Design the housing of a pneumatic rotary actuator. Datum: output axis in the front face; x up, y along the pistons, z rearward. Sizes in mm.

- Bearings 47 × 14, centred at z 11.85 and 61.15. The front one takes 809 N both ways, held by a 1.75 retaining ring. Side load: 2,846 N at z −17.
- Pistons: 32 bore at x 17, z 30, 10 bar; seals stay beyond y ±29.
- Round rack, 18.9, at x −13.5, z 30. Absorber noses, 20 across, enter the ends of its bore by 13.8.
- End covers at y ±71.75; M5 screws at x 17 and −13.5, z 7.25 and 52.75.
- Stop cam, radius 22.5, z 42.15 to 53.15. M8 stop screws from the top at y ±18, z 48.
- Frame screws 1/4-20, front and rear, at x ±22.5, y ±27.5.
- Or 1/4 inch socket screws down through the housing, heads sunk in the top, at y ±38, z 8 and 65.
- Frame dowels, 5 across, 5 deep: one in the front at x 0, y −47; two in the bottom at y ±24, z 30.
- Switch T-slot over the pistons: neck 3.6, inside 6.

Mass matters. 1,500 a year.

Everything long runs along y: two bores and a switch slot. An extrusion in 6063-T6 gives all three in the rough, and keeps the weight down. It is sawn, milled to 143.5 × 68.5 × 73 mm, bored and honed, then hard anodised for the sliding seals.

The slot leaves 2.4 mm over the piston bore. At 10 bar the hoop stress there is about 1 × 16 / 2.4 = 7 MPa.

The front bearing seat is 18.85 mm deep and ends at a 41 mm shoulder. With the ring's groove this holds the bearing both ways with 0.05 mm of play. The rear seat runs on to 32 mm deep, so one bore also gives the cam 1 mm of room round its lobe. Both seats break into the piston bore, but only within y ±23.5, which the seals never reach.

The bore's mouths have 30° lead-ins for those seals. The lower bore opens to 21 mm for 15 mm at each end, for the absorber noses.

CAD program (CadQuery, mm):

```python
"""Body."""

import math

import cadquery as cq

M5, M8 = (5, 0.8, 4.2), (8, 1.25, 6.8)
UNC_1_4 = (6.35, 1.27, 5.1)  # 1/4-20 UNC, ASME B1.1
BODY_L, BODY_H, BODY_D, BODY_CHAMFER = 143.5, 68.5, 73, 1
BOTTOM_X = -29.5
TOP_X, END_Y = BOTTOM_X + BODY_H, BODY_L / 2
LEAD_IN, EDGE = 0.4, 0.3
BORE_D, BORE_X, BORE_Z = 32, 17, 30
BORE_LEAD = 1  # length of the 30 degree lead-in for the piston seal
LOWER_BORE_D, LOWER_X = 19, -13.5
NOSE_ROOM_D, NOSE_ROOM_DEPTH = 21, 15  # room for the absorber's nose
SLOT_NECK, SLOT_LIP, SLOT_W, SLOT_DEPTH, SLOT_R = 3.6, 1.4, 6, 3.6, 0.4
SLOT_ENTRY_D = 8  # the caps close the slot's ends, so a switch's nut goes in here
BEARING_D = 47
BEARING_W = 14
BEARING_SPAN = 49.3
BEARING_SINK = (BODY_D - BEARING_SPAN - BEARING_W) / 2
SEAT_D, SEAT_DEPTH = BEARING_D + 0.012, BEARING_SINK + BEARING_W  # H7
SHOULDER_D, CAM_ROOM_DEPTH = 41, 32
RING_T, RING_GROOVE_D, RING_GROOVE_W = 1.75, 49.5, 1.85  # DIN 472, 47 mm
FRONT_RING_SINK, REAR_RING_SINK = (BEARING_SINK - RING_T - play for play in (0.05, 0.25))
MOUNT_X, MOUNT_Y = 45, 55
FRONT_THREAD, REAR_THREAD, TAP_LEAD, CHIP_ROOM = 6.35, 12.7, 3 * UNC_1_4[1], 2  # full thread, and what lies beyond it
FRONT_TAPPED, REAR_TAPPED = FRONT_THREAD + TAP_LEAD, REAR_THREAD + TAP_LEAD
BOLT_Y, BOLT_Z, BOLT_D, BOLT_HEAD_D, BOLT_HEAD_DEPTH = 76, 57, 6.8, 10.5, 7  # for 1/4 inch socket screws
DOWEL_D, DOWEL_DEPTH, FRONT_DOWEL_Y = 5, 5, -47
BOTTOM_DOWEL_Y = 24
STOP_Y, STOP_Z, STOP_THREAD = 18, 48, 34
CAP_SCREW_THREAD = 12.5
CAP_SCREW_DRILL = 15
CAP_SCREW_SPAN = 45.5
CAP_SCREWS = [(x, side * CAP_SCREW_SPAN / 2) for x in (BORE_X, LOWER_X) for side in (1, -1)]
MOUNT_HOLES = [(i * MOUNT_X / 2, j * MOUNT_Y / 2) for i, j in ((1, 1), (-1, 1), (-1, -1), (1, -1))]
BOLT_HOLES = [(i * BOLT_Y / 2, (BODY_D + j * BOLT_Z) / 2) for i, j in ((1, 1), (-1, 1), (-1, -1), (1, -1))]


def on_face(part, normal, origin):
    """A workplane on a face of the part, with its z along the face's outward normal."""
    x_dir = (0, 1, 0) if normal[0] else (1, 0, 0)
    return part.copyWorkplane(cq.Workplane(cq.Plane(origin, x_dir, normal)))


def lead_in(face, points, d, depth, chamfer=LEAD_IN):
    """Flat-bottomed holes with a chamfer on the mouth."""
    return face.pushPoints(points).cskHole(d, d + 2 * chamfer, 90, depth)


def tapped(face, points, thread, length, drilled):
    return lead_in(face, points, thread[0], length, EDGE).pushPoints(points).hole(thread[2], drilled)


# The extrusion, with the switch slot
neck = (
    cq.Workplane("XZ")
    .moveTo(TOP_X, BORE_Z)
    .rect(2 * SLOT_DEPTH, SLOT_NECK)
    .extrude(END_Y, both=True)
)
slot = (
    cq.Workplane("XZ")
    .moveTo(TOP_X - (SLOT_LIP + SLOT_DEPTH) / 2, BORE_Z)
    .rect(SLOT_DEPTH - SLOT_LIP, SLOT_W)
    .extrude(END_Y, both=True)
    .edges("|Y")
    .fillet(SLOT_R)
)
body = (
    cq.Workplane("XZ")
    .moveTo((BOTTOM_X + TOP_X) / 2, BODY_D / 2)
    .rect(BODY_H, BODY_D)
    .extrude(END_Y, both=True)
    .edges("|Y and >X")
    .chamfer(BODY_CHAMFER)
    .cut(neck)
    .cut(slot)
)

# Piston bore, lower rack's bore and cap screws, from both ends
for end in (-1, 1):
    face = on_face(body, (0, end, 0), (0, end * END_Y, BORE_Z))
    body = face.pushPoints([(BORE_X, 0)]).cskHole(
        BORE_D, BORE_D + 2 * BORE_LEAD * math.tan(math.radians(30)), 60, BODY_L
    )
    body = lead_in(body, [(LOWER_X, 0)], NOSE_ROOM_D, NOSE_ROOM_DEPTH)
    body = tapped(body, CAP_SCREWS, M5, CAP_SCREW_THREAD, CAP_SCREW_DRILL)
    face = on_face(body, (0, end, 0), (0, end * (END_Y - NOSE_ROOM_DEPTH), BORE_Z))
    body = lead_in(face, [(LOWER_X, 0)], LOWER_BORE_D, BODY_L)

# Bearing seats, ring grooves and mounting holes, front and rear; the rear seat runs on as the cam's room
body = on_face(body, (0, 0, 1), (0, 0, BODY_D)).pushPoints([(0, 0)]).hole(SHOULDER_D, BODY_D)
for way, z, seat, ring, mount in (
    (-1, 0, SEAT_DEPTH, FRONT_RING_SINK, FRONT_TAPPED),
    (1, BODY_D, CAM_ROOM_DEPTH, REAR_RING_SINK, REAR_TAPPED),
):
    body = lead_in(on_face(body, (0, 0, way), (0, 0, z)), [(0, 0)], SEAT_D, seat)
    body = tapped(body, MOUNT_HOLES, UNC_1_4, mount, mount + CHIP_ROOM)
    body = (
        on_face(body, (0, 0, way), (0, 0, z - way * ring))
        .pushPoints([(0, 0)])
        .hole(RING_GROOVE_D, RING_GROOVE_W)
    )

# Top: switch entry, stop screws and through bolts
body = (
    on_face(body, (1, 0, 0), (TOP_X, 0, 0))
    .pushPoints([(0, BORE_Z)])
    .hole(SLOT_ENTRY_D, SLOT_DEPTH)
)
body = lead_in(body, [(-STOP_Y, STOP_Z), (STOP_Y, STOP_Z)], M8[0], STOP_THREAD, EDGE)
body = body.pushPoints(BOLT_HOLES).cboreHole(BOLT_D, BOLT_HEAD_D, BOLT_HEAD_DEPTH)

# Dowel holes in the front and the bottom
front = on_face(body, (0, 0, -1), (0, FRONT_DOWEL_Y, 0))
body = lead_in(front, [(0, 0)], DOWEL_D, DOWEL_DEPTH, EDGE)
bottom = on_face(body, (-1, 0, 0), (BOTTOM_X, 0, BORE_Z))
body = lead_in(bottom, [(-BOTTOM_DOWEL_Y, 0), (BOTTOM_DOWEL_Y, 0)], DOWEL_D, DOWEL_DEPTH, EDGE)

result = body
```
